Design the gear that passes the drive from a small pinion to the front wheel of a string-riding toy. Both neighbours are nylon, module 0.5, 20°, with profile shift +0.2: a 13-tooth pinion 14.75 mm from this gear's axis, and a 23-tooth gear on the wheel, 17.25 mm away. Measured along the axis from the toy's middle plane, their teeth share the space from 2.5 to 5.8 mm. The gear turns at 30 rpm on a fixed 1.5 mm steel pin, greased, between boss faces at −6.2 and +6.2 mm. The wheel's tyre, 29.5 mm across, fills −2.8 to +2.8 mm. A slip clutch limits the wheel to 55 mN m. We need 50,000 a year, for indoor use.

The centre distances settle the tooth count: 4 × 14.75 − 13 = 46. A shift of −0.2 balances the neighbours' +0.2 and keeps those distances standard. Acetal runs well against nylon, and injection moulding gives teeth, hubs and bore in one shot.

At 55 mN m the tooth force is 55 / 5.75 = 9.6 N. Teeth 2.2 mm wide then see about 9.6 / (2.2 × 0.5 × 0.37) = 24 MPa. They lie from 3.6 to 5.8 mm, 0.8 mm clear of the tyre's side.

A gear this thin would wobble on a short bore, so hubs run out to ±6 mm, with 0.2 mm of end play each side. The long hub passes the tyre's tread. At 3.4 mm across it clears the tread by 17.25 − 14.75 − 1.7 = 0.8 mm. Both faces are recessed by 0.5 mm, which leaves a 1.2 mm web inside the toothed rim.

CAD program (FreeCAD, mm):

```python
"""Idler gear."""

import FreeCAD as App
import Part
from FreeCAD import Vector
from math import acos, cos, degrees, pi, radians, sin, tan

DRAFT = 1
FINE_DRAFT = 0.6  # degrees, on the short hub
WALL = 1.3
BORE_DRAFT = 0.52
RUN = 0.2  # the bore's lead-in; half of it is added to the long hub's diameter
GEAR_PLAY = 0.15  # play of the gear's bore on its pin; the bore is parallel
PRESSURE_ANGLE, BACKLASH = 20, 0.06  # each tooth is thinned by so much
SHIFT = 0.2
IDLER = (0.5, 46, -SHIFT)
LAST_LAYER = (3.6, 5.8)
SMALL_PIN = 1.5
HUB = 4.3
SMALL_HUB = 3.3
HUB_END = 6
WEB = 1.2


def polar(r, angle):
    return Vector(r * cos(radians(angle)), r * sin(radians(angle)), 0)


def lean(height, angle=FINE_DRAFT):
    return height * tan(radians(angle))


def core(d, z0, z1, angle=FINE_DRAFT):
    """A round boss or core pin, d across at z0, that narrows by the draft toward z1."""
    height = abs(z1 - z0)
    return Part.makeCone(d / 2, d / 2 - lean(height, angle), height, Vector(0, 0, z0), Vector(0, 0, z1 - z0))


def running_bore(pin, z0, z1):
    """The bore of a gear or wheel, with a lead-in at z0."""
    r = (pin + GEAR_PLAY) / 2
    mouth, way = Vector(0, 0, z0), Vector(0, 0, z1 - z0)
    bore = Part.makeCylinder(r, abs(z1 - z0), mouth, way)
    return bore.fuse(Part.makeCone(r + RUN, r, RUN, mouth, way))


def teeth(gear):
    """An involute spur gear with a tooth on +X."""
    module, count, shift = gear
    pitch, angle = module * count / 2, radians(PRESSURE_ANGLE)
    base, tip, root = pitch * cos(angle), pitch + module * (1 + shift), pitch - module * (1.25 - shift)

    def half(r):
        at = acos(min(base / r, 1))
        return degrees((module * (pi / 2 + 2 * shift * tan(angle)) - BACKLASH) / (2 * pitch) + tan(angle) - angle - tan(at) + at)

    middle = base + (tip - base) * 0.4
    foot = half(base)
    step = 360 / count
    edges = []
    for i in range(count):
        a = i * step
        right = [polar(r, a - half(r)) for r in (base, middle, tip)]
        left = [polar(r, a + half(r)) for r in (tip, middle, base)]
        root_start, root_end = polar(root, a + foot), polar(root, a + step - foot)
        edges += [
            Part.LineSegment(polar(root, a - foot), right[0]).toShape(),
            Part.Arc(*right).toShape(),
            Part.LineSegment(right[2], left[0]).toShape(),
            Part.Arc(*left).toShape(),
            Part.LineSegment(left[2], root_start).toShape(),
            Part.Arc(root_start, polar(root, a + step / 2), root_end).toShape(),
        ]
    return Part.Face(Part.Wire(edges))


def toothed(gear, z0, z1):
    return teeth(gear).translated(Vector(0, 0, z0)).extrude(Vector(0, 0, z1 - z0))


def root_d(gear):
    return gear[0] * (gear[1] - 2.5 + 2 * gear[2])


def hollow(outer, inner, z0, z1):
    """A ring-shaped recess from a face at z0 down to a web at z1."""
    return core(outer, z0, z1, DRAFT).cut(core(inner, z0, z1, -DRAFT))


low, high = LAST_LAYER
recess = (high - low - WEB) / 2
gear = toothed(IDLER, low, high)
gear = gear.cut(hollow(root_d(IDLER) - 2 * WALL, HUB, low, low + recess))
gear = gear.cut(hollow(root_d(IDLER) - 2 * WALL, HUB, high, high - recess))
gear = gear.fuse(core(SMALL_HUB + RUN / 2, low, -HUB_END, BORE_DRAFT))
gear = gear.fuse(core(SMALL_HUB, high, HUB_END))
gear = gear.cut(running_bore(SMALL_PIN, -HUB_END, HUB_END))

result = gear.removeSplitter()
Part.show(result)
```
